- Fixed drum of a hand-cranked siren: air from the rotor inside leaves through it in puffs, unless a shutter outside covers its openings.
- Datum: rotor axis; z = 0 at the front, rising backward.
- Rotor: 98 mm across at z 6.5, widening evenly to 100 mm at z 50; eight gaps at 45° pitch, about 23° closed between them; 4,200 rpm. Radial gap 0.3 to 0.6 mm.
- Shutter: band 113 mm inside, 115 mm outside, z 7.8 to 46.7, turning 22.5°. Windows 18.5 mm wide at z 10.5 to 20.5 and 30.5 to 42; open, they stand at 22.5° + 45° steps.
- Back plate: 112.1 mm recess, z 47 to 50.5; four M3 screws at radius 53.25, at 0, 135, 225 and 270°, reaching z 46.
- Grille: 79 x 0.8 mm disc, flush in front, slotted to radius 32.7; three M2.5 screws at radius 37, at 112.5, 232.5 and 352.5°.
- Outdoor use; 10,000 a year.

The drum needs sixteen openings and an accurate bore, so it is die-cast in aluminium A380 and then turned. Bore and shutter seat are cut in one chucking and share an axis.

The bore tapers by 1.3°, as cast, from 101 mm at the back; this follows the rotor with a 0.5 mm gap. The 112 mm seat leaves the shutter 0.5 mm of radial play, and a 118 mm flange stops it in front.

Each port is about 20° wide at the bore, less than the rotor's closed 23°. Four slides form all eight pairs: each pulls ports that lie 22.5° off its own direction, so their sides flare by 27° and keep 4.5° of draft. Pockets between the ports thin the pillars to about 2.7 mm at the back. They flare by 50°, because some lie where two slides meet, at 45°.

The M3 holes sit in the solid ring behind the pockets. The front wall is 3 mm thick outside the grille's rim, and its 67 mm inlet clears the grille's slots.

The part in CadQuery (millimetres):

```python
"""Stator."""

from math import cos, radians, sin, tan
import cadquery as cq

STOCK = 0.4
DRUM_D = 118
GRILLE_D = 79
GRILLE_T = 0.8
GRILLE_SCREW_R = 37
GRILLE_SCREWS = range(15, 360, 120)
FACE_AT, FLANGE_AT, BEAD_D, SEAT_D = 2, 7.5, 84, 112
INLET_D, FACE_T, STATOR_END = 67, 3, 50.5
BORE_D, BORE_AT, BORE_TAPER = 101, 5.5, 1.3  # the bore narrows to the front
PORTS, PORT_ROWS = 8, ((9.3, 21.5), (29.5, 43))
PORT, POCKET = (46, 14, 27), (53, 10, 50)  # inner radius, width there, flare
PORT_EDGE = 0.2  # tumbling rounds the edges that boring leaves sharp
PORT_TURN = 180 / PORTS  # half a pitch: the shutter's travel
STATOR_SCREW_R, STATOR_TAP = (SEAT_D + BORE_D) / 4, 5.5
STATOR_SCREWS = [PORT_TURN * i for i in (1, 7, 11, 13)]  # behind pockets; like GRILLE_SCREWS, angles in the siren, PORT_TURN ahead of the part's own
RIM_END = 57


def polar(r, angle):
    return r * cos(radians(angle)), r * sin(radians(angle))


def lean(length, angle):
    return length * tan(radians(angle))


def bore_r(depth):
    return BORE_D / 2 - lean(STATOR_END - depth, BORE_TAPER)


def profile(*corners):
    """A sketch through corners (x, y), or (x, y, radius) where they are rounded."""
    points = [c[:2] for c in corners]
    sketch = cq.Sketch().polygon(points + points[:1])
    for x, y, radius in (c for c in corners if len(c) == 3):
        sketch = sketch.reset().vertices(cq.selectors.NearestToPointSelector((x, y, 0))).fillet(radius)
    return sketch.reset()


def turned(*corners):
    """A profile of corners (r, z), revolved about Z."""
    return cq.Workplane("XZ").placeSketch(profile(*corners)).revolve(360, (0, 0, 0), (0, 1, 0))


def flared(row, start, width, flare):
    """A port or pocket that is so wide at radius start, and opens outward for the die's slides."""
    end, (front, back) = SEAT_D / 2 + 1, row
    near, far, draft = width / 2, width / 2 + lean(end - start, flare), lean(end - start, 5)
    side = (
        cq.Workplane("XZ")
        .polyline([(start, front + draft), (end, front), (end, back), (start, back - draft)])
        .close()
        .extrude(DRUM_D, both=True)
    )
    return (
        cq.Workplane("XY")
        .polyline([(start, -near), (end, -far), (end, far), (start, near)])
        .close()
        .extrude(STATOR_END)
        .intersect(side)
        .edges("not >X")
        .fillet(1.2)
    )


def ring(tool, start_angle):
    """The tool, repeated about Z at the pitch of the ports."""
    shape = tool.val()
    return (
        cq.Workplane("XY")
        .polarArray(0, start_angle, 360, PORTS)
        .eachpoint(lambda loc: shape.moved(loc))
    )


def stator_casting():
    r, seat, end, inner = DRUM_D / 2, SEAT_D / 2 + STOCK, STATOR_END + STOCK, FACE_AT + FACE_T
    recess = GRILLE_D / 2 + 0.3
    body = turned(
        (INLET_D / 2, GRILLE_T), (recess, GRILLE_T), (recess + 0.1, 0), (BEAD_D / 2 - 0.3, 0, 0.8),
        (BEAD_D / 2, FACE_AT, 0.8), (r - 0.2, FACE_AT, 1.5), (r, FLANGE_AT + STOCK), (seat, FLANGE_AT + 2 * STOCK),
        (seat, end), (bore_r(end) - STOCK, end), (bore_r(inner) - STOCK, inner, 1), (INLET_D / 2 + 0.4, inner, 1),
    )
    for row in PORT_ROWS:
        body = body.cut(ring(flared(row, *PORT), PORT_TURN))
        body = body.cut(ring(flared(row, *POCKET), 0))  # pockets keep the pillars thin
    return body


part = stator_casting().cut(
    turned(
        (0, BORE_AT), (bore_r(BORE_AT), BORE_AT, 0.4), (BORE_D / 2, STATOR_END), (SEAT_D / 2 - 0.3, STATOR_END),
        (SEAT_D / 2, STATOR_END - 0.3), (SEAT_D / 2, FLANGE_AT, 0.4), (DRUM_D, FLANGE_AT), (DRUM_D, RIM_END),
        (0, RIM_END),
    )
)
bore = max(part.faces("%CONE").vals(), key=lambda f: f.Area())
part = part.newObject([e for w in bore.innerWires() for e in w.Edges()]).fillet(PORT_EDGE)

grille_holes = (
    cq.Workplane("XY")
    .polarArray(GRILLE_SCREW_R, GRILLE_SCREWS[0] - PORT_TURN, 360, len(GRILLE_SCREWS))
    .circle(2.5 / 2)
    .extrude(FACE_AT + FACE_T)
)
stator_holes = (
    cq.Workplane("XY", origin=(0, 0, STATOR_END - STATOR_TAP))
    .pushPoints([polar(STATOR_SCREW_R, angle - PORT_TURN) for angle in STATOR_SCREWS])
    .circle(3 / 2)
    .extrude(STATOR_TAP)
)

result = part.cut(grille_holes).cut(stator_holes)
```
